Design the thrust bearing behind the adjuster wheel of a pair of locking pliers.

- Datum: the point on the screw's axis level with the rear edge of a window in the handle.
- Behind that edge the handle is a channel, 12 mm wide inside and 18 mm outside, its back round about the axis.
- The window's sill lies 7.5 mm below the axis, with a 1 mm radius in its corner.
- The wheel, 16.6 mm across at its end, turns against the part. Its end face runs 1.6 mm ahead of the datum with the end play taken forward, and that play must stay at 0.1 mm.
- An 8.2 mm screw shank turns inside.
- A nut, 11.6 mm across, comes forward along the screw and must be stopped 13.5 mm behind the datum.
- Thrust from the screw, through the wheel: up to 4.5 kN rearward. In a hard grip the window also closes on wheel and part and squeezes them further. The part must not turn.
- Oiled now and then, with grit about. Quantity: 50,000 a year.

One piece can take the thrust and stop the nut: a flange in the window and a tube in the channel. At this volume a two-level part with straight walls suits pressing and sintering. Sintered steel is hardened for wear, and its pores keep some oil under the wheel.

The flange is 1.5 mm thick, ground because it sets the wheel's end play. It bears on about 81 mm² of the window's edge: 4,500 / 81 = 56 MPa from the screw's thrust, to which the closing window adds. Above the axis it is round like the wheel. Below, it has a square foot that stands 0.1 mm off the sill and stops it turning; a 1 mm chamfer clears the window's corner.

The tube is 11.6 mm across, an easy fit in the 12 mm channel, and 13.5 mm long to meet the nut. The 8.4 mm bore lets the screw turn freely.

The part in CadQuery (millimetres):

```python
"""Thrust sleeve. The origin is the datum; Z runs rearward along the screw's axis and X points down.

SCREW_Y and WINDOW_SILL are heights from the jaw's pivot; only their difference counts here.
"""

import cadquery as cq

SCREW_Y = 1.5
PLAY = 0.1  # comes off each piece that turns or slips in
LOOSE = 0.4  # comes off what slides in or on a folded channel
BODY_IN = 12
WINDOW_SILL = -6
WINDOW_R = 1
WHEEL_D = 16.6
BORE = 8.4
SLEEVE_D, SLEEVE_L, FLANGE_T = BODY_IN - LOOSE, 13.5, 1.5  # the sleeve is the nut's front stop


def flange_shape():
    """Round above; its foot stands on the window's sill, which keeps the sleeve up and from turning."""
    r = WHEEL_D / 2
    foot = SCREW_Y - WINDOW_SILL - PLAY
    return (
        cq.Workplane("XY")
        .moveTo(0, r)
        .threePointArc((-r, 0), (0, -r))
        .lineTo(foot, -r)
        .lineTo(foot, r)
        .close()
    )


flange = flange_shape().extrude(-FLANGE_T).faces(">X").edges(">Z").chamfer(WINDOW_R)

result = (
    cq.Workplane("XY")
    .circle(SLEEVE_D / 2)
    .extrude(SLEEVE_L)
    .union(flange)
    .faces(">Z")
    .workplane(origin=(0, 0, 0))
    .hole(BORE)
)
```
